- The push button under a wall air conditioner, for use when the remote control is lost.
- Datum: the axis of the switch's stem, on the casing's outer face; heights go up into the casing.
- Opening: 10.6 x 10.8 mm (the latter from front to rear), corners 1.3 mm radius, through a 3 mm wall. Its front and rear walls lean 9.5° towards the front as they rise; it is centred on the stem at height 1.5.
- Switch above: round stem 3.5 mm across, its end at height 1.8; switch body from height 7.
- Travel: 0.3 mm upwards. The switch returns the button and is all that carries it.
- Load: a fingertip. It should lie flush and not rub.
- 200,000 a year.

The switch's stem is the only support, so the button is a light cap pressed onto it. ABS moulds cleanly, takes a good visible face and is tough enough for a press fit.

The face is 9.7 mm square, which leaves 0.45 mm at the left and right in the opening and 0.3 mm at the front edge: enough that it does not rub if it sits slightly askew. The front edge sets the size: the opening's lean brings its front wall 1.5 x tan 9.5° = 0.25 mm closer at the outer face, so a 10 mm face would keep only 0.15 mm of its 0.4 mm there and might rub. At the rear the lean widens the gap to 0.8 mm. The face is square so that it fits whichever way round it is pressed onto the round stem. It is 1.8 mm thick, so its outside is flush with the casing when the stem's end rests on it.

A 6 mm boss rises behind to height 5, with a bore of 3.44 mm for the 3.5 mm stem. The 0.06 mm of interference holds the cap over 3.2 mm of length. The boss stops 2 mm short of the switch's body, so the 0.3 mm of travel is free.

The part in CadQuery (millimetres):

```python
"""Button."""

import math
import cadquery as cq

BUTTON = 9.7  # square, to fit any way round; 0.3 mm clear of the opening's leaning front wall


def boss(d, top, height, taper=1):
    """A drafted round boss, d across at its top, that widens downwards."""
    base = d / 2 + height * math.tan(math.radians(taper))
    return (
        cq.Workplane("XY", origin=(0, 0, top - height))
        .circle(base)
        .extrude(height, taper=taper)
    )


button = (
    cq.Workplane("XY")
    .box(BUTTON, BUTTON, 1.8, centered=(True, True, False))
    .edges("|Z")
    .fillet(1)
    .union(boss(6, 5, 4))
    .cut(cq.Workplane("XY", origin=(0, 0, 1.8)).circle(1.72).extrude(4))
)

result = button
```
